- Gives a lifting eye its thread, under the top plate of a robot column.
- The eye is a DIN 580 M16 with 27 mm of thread. It comes from above through a 20 mm hole in the top plate, which is 10 mm thick.
- The nearest column wall is 37 mm from the eye's axis.
- Three eyes share 700 kg. Reckon with only two of them pulling: 3.4 kN each.
- Used when the robot is installed or moved; out of sight otherwise.
- 180 a year.

After the top plate, 17 mm of the eye's thread is left for the boss, a little more than one diameter. A length of 25 mm takes all of it with 8 mm to spare.

I saw it from 40 mm round S235 bar. That leaves 12 mm of steel round the M16 thread and stays 17 mm clear of the wall. The bar needs no turning.

The boss goes underneath the plate, so the eye pulls it up against the plate. The weld only keeps it in place and does not carry the 3.4 kN in tension. Drilling and tapping wait until it is welded on, and are done through the plate's 20 mm hole. The thread then lines up with the hole, and welding heat cannot distort it.

The model, in build123d:

```python
"""Lifting boss."""

from functools import cache
from build123d import *

EYE_M = 16
EYE_BOSS_D = 40
EYE_BOSS_H = 25
ON = (Align.CENTER, Align.CENTER, Align.MIN)
UP = Rot(0, 0, 0)


def at(points, z=0, facing=UP):
    return [Pos(x, y, z) * facing for x, y in points]


def holes(places, d, depth=None):
    with Locations(*places):
        Hole(d / 2, depth)


def disc(d, z0, z1, mode=Mode.ADD, places=((0, 0),)):
    with Locations(*at(places, z0)):
        Cylinder(d / 2, z1 - z0, align=ON, mode=mode)


@cache
def make_lifting_boss():
    with BuildPart() as p:
        disc(EYE_BOSS_D, 0, EYE_BOSS_H)
        holes(at([(0, 0)]), EYE_M)
    return p.part


result = make_lifting_boss()
```
